The top shield closes a vertical fan-cooled motor and holds its upper bearing. Heights count from the housing's top face, x and y from the axis.

- Housing: bore 100 mm, M5 threads at x = ±24.4, y = ±51 mm. It is 107 mm across. Outside, each side has seven cooling fins at a pitch of 12.2 mm, 1.8 mm thick at their tips, which reach to within 1 mm of the fan cover.
- Bearing: 35 x 11 mm, from -2 to 9 mm, free to slide. A wave washer above it takes 1.7 mm and pushes with 60 N.
- Shaft seal: 26 x 7 mm, from 13 to 20 mm.
- Coils: 90 mm across, up to 3 mm.
- Fan: 112 mm across, from 23 mm up, blowing down along the fins.
- Fan cover: 139 mm square over its bulging sides (radius 180 mm), corner radius 36 mm, wall 0.8 mm. Its M4 screws sit in dimples 2.4 mm deep, at x = 0, y = ±66 mm, 17 mm high.
- A 12 mm finger must not reach the fan from below.
- Rotor air gap: 0.3 mm.
- Splashing coolant, IP55.
- 10,000 a year.

Bearing, seal, fan cover and finger protection all meet in this part, so it is die cast in A380 in one piece, with walls of about 3 mm.

A register 4 mm deep centres it in the housing. Register and bearing seat are turned in one clamping, because an error between them would eat into the 0.3 mm air gap. The 35 mm seat runs up to 10.7 mm, which is the bearing's top plus the washer's 1.7 mm. Above it the bore narrows to 26 mm for the seal. The hub ends at 21 mm, 2 mm under the fan. Round the hub the roof lies 7.7 mm above the coils.

Two arms reach out to the cover and take its M4 screws.

At the cover's corners some 24 mm would stay open beside the round housing, enough for a finger. Webs 3 mm thick fill these corners to within 3 mm of the cover. They stop short of the middle of each side, so the air still reaches the fins. There 15 mm lies open between housing and cover, but the fins divide it into slots of at most 10.4 mm, too narrow for the finger.

The model, in CadQuery:

```python
"""Top shield."""

import math
import cadquery as cq

IMMERSION = 287
HEAD_H = 76
MOTOR_Z = IMMERSION + HEAD_H
SHIELD_H = 13
HOUSING_H = 125
UPPER_D = 107
FIN_PITCH = 12.2
DIE_DRAFT = 2
LUG_X = 2 * FIN_PITCH
LUG_Y = 51
LUG_D = 10
EAR_T = 4
REGISTER_H = 4
BEARING_D = 35
BEARING_W = 11
LIP_SEAL_D = 26
LIP_SEAL_W = 7
WAVE_H = 1.7
UPPER_BEARING_Z = -2
UPPER_LIP_Z = 13
WEB_FROM, WEB_GAP, WEB_T = 33, 3, 3  # the top shield's webs shut the fan cover's corners against a finger
LEAD_R, LEAD_H = 0.6, 1  # lead-ins of seats and registers
STOCK = 0.5  # on the die castings' machined faces
HOUSING_Z = MOTOR_Z + SHIELD_H
TOP_SHIELD_Z = HOUSING_Z + HOUSING_H
STATOR_D = 100
COVER_W = 139
COVER_SIDE_R = 180
COVER_CORNER_R = 36
COVER_T = 0.8
COVER_SCREW_Z = 518
DIMPLE_H = 2.4
ARM_END = COVER_W / 2 - DIMPLE_H - COVER_T - 0.05


def corners(x, y):
    return [(x, y), (-x, y), (-x, -y), (x, -y)]


def outline(points, plane="XZ"):
    """A face through the points; a third number rounds that corner."""
    shape = cq.Sketch().polygon([p[:2] for p in [*points, points[0]]])
    for x, y, r in (p for p in points if len(p) == 3):
        shape = shape.reset().vertices(cq.selectors.NearestToPointSelector((x, y, 0))).fillet(r)
    return cq.Workplane(plane).placeSketch(shape.reset())


def barrel_square(width, side_r, corner_r):
    """A square with bulging sides."""
    c = side_r - width / 2
    a = (math.sqrt(2 * side_r**2 - c**2) - c) / 2
    plan = (
        cq.Workplane("XY")
        .moveTo(a, -a)
        .threePointArc((width / 2, 0), (a, a))
        .threePointArc((0, width / 2), (-a, a))
        .threePointArc((-width / 2, 0), (-a, -a))
        .threePointArc((0, -width / 2), (a, -a))
        .close()
    )
    return cq.Sketch().face(plan.val()).vertices().fillet(corner_r).reset()


LUGS = corners(LUG_X, LUG_Y)
UPPER_SEAT = UPPER_BEARING_Z + BEARING_W + WAVE_H
UPPER_HUB_H = UPPER_LIP_Z + LIP_SEAL_W + LEAD_H


def lead_in(r, mouth, flare, way):
    """The chamfer from a seat's mouth to its radius r; the seat runs up (1) or down (-1) from there."""
    return [(r + flare, mouth), (r, mouth + way * LEAD_H)]


def top_shield_casting():
    s, r, roof = STOCK, STATOR_D / 2, UPPER_SEAT + 3
    tab, tab_top = ARM_END, COVER_SCREW_Z - TOP_SHIELD_Z + 5.5
    base = cq.Workplane("XY", origin=(0, 0, -s))

    shield = outline([
        (0, UPPER_BEARING_Z - 1), (20.5, UPPER_BEARING_Z - 1), (21.2, UPPER_SEAT, 1.5), (46.5, UPPER_SEAT, 3),
        (47.3, -REGISTER_H), (r + s, -REGISTER_H), (r + s + 0.2, -s), (UPPER_D / 2, -s),
        (UPPER_D / 2 - 0.2, EAR_T - 0.5), (r, EAR_T - 0.5, 1), (r - 0.5, roof, 5), (16.5, roof, 1.5),
        (16, UPPER_HUB_H), (0, UPPER_HUB_H),
    ]).revolve(360, (0, 0, 0), (0, 1, 0))

    bore = base.circle(r - 1.5).extrude(EAR_T + 2 * s)
    for x, y in LUGS:
        lug = (
            base.transformed(rotate=(0, 0, math.degrees(math.atan2(y, x))))
            .center(math.hypot(x, y) - 5, 0)
            .slot2D(10 + LUG_D, LUG_D)
            .extrude(EAR_T + s, taper=DIE_DRAFT)
        )
        shield = shield.union(lug.cut(bore))

    # webs, which leave the air its way between the fins
    inset = COVER_T + WEB_GAP
    webs = base.placeSketch(
        barrel_square(COVER_W - 2 * inset, COVER_SIDE_R - inset, COVER_CORNER_R - inset)
    ).extrude(WEB_T + s, taper=DIE_DRAFT)
    for size in ((COVER_W, 2 * WEB_FROM), (2 * WEB_FROM, COVER_W)):
        webs = webs.cut(base.rect(*size).extrude(EAR_T + s, taper=-DIE_DRAFT))
    webs = webs.cut(base.circle(r + 1).extrude(EAR_T + s))
    shield = shield.union(webs)

    # arms for the fan cover's screws
    arm = outline([
        (r - 1.5, -s), (tab + s + 0.5, -s), (tab + s, tab_top), (tab - 6, tab_top), (tab - 7, EAR_T, 2), (r - 1.5, EAR_T),
    ], "YZ").extrude(7, both=True)
    arm = arm.intersect(
        outline([(-6, -s), (6, -s), (5.2, tab_top), (-5.2, tab_top)]).extrude(80, both=True)
    )
    return shield.union(arm).union(arm.mirror("XZ"))


r, seal, register = BEARING_D / 2, LIP_SEAL_D / 2, STATOR_D / 2 - 0.01
machined = outline([
    *lead_in(r, UPPER_BEARING_Z - 1, LEAD_R, 1)[::-1], (r + LEAD_R, -REGISTER_H),
    *lead_in(register, -REGISTER_H, -LEAD_R, 1), (register, 0), (80, 0), (80, 30),
    (seal + LEAD_R, 30), *lead_in(seal, UPPER_HUB_H, LEAD_R, -1), (seal, UPPER_SEAT), (r, UPPER_SEAT),
]).revolve(360, (0, 0, 0), (0, 1, 0))
shield = top_shield_casting().intersect(machined)
shield = shield.cut(cq.Workplane("XY").pushPoints(LUGS).circle(5.5 / 2).extrude(40, both=True))

screw_z = COVER_SCREW_Z - TOP_SHIELD_Z
facing = cq.Workplane("XY").box(20, 3, 60).translate((0, ARM_END + 1.5, screw_z))
screw_hole = cq.Workplane("XZ", origin=(0, ARM_END, screw_z)).circle(4 / 2).extrude(8)
for tool in (facing, screw_hole):
    shield = shield.cut(tool).cut(tool.mirror("XZ"))

result = shield
```
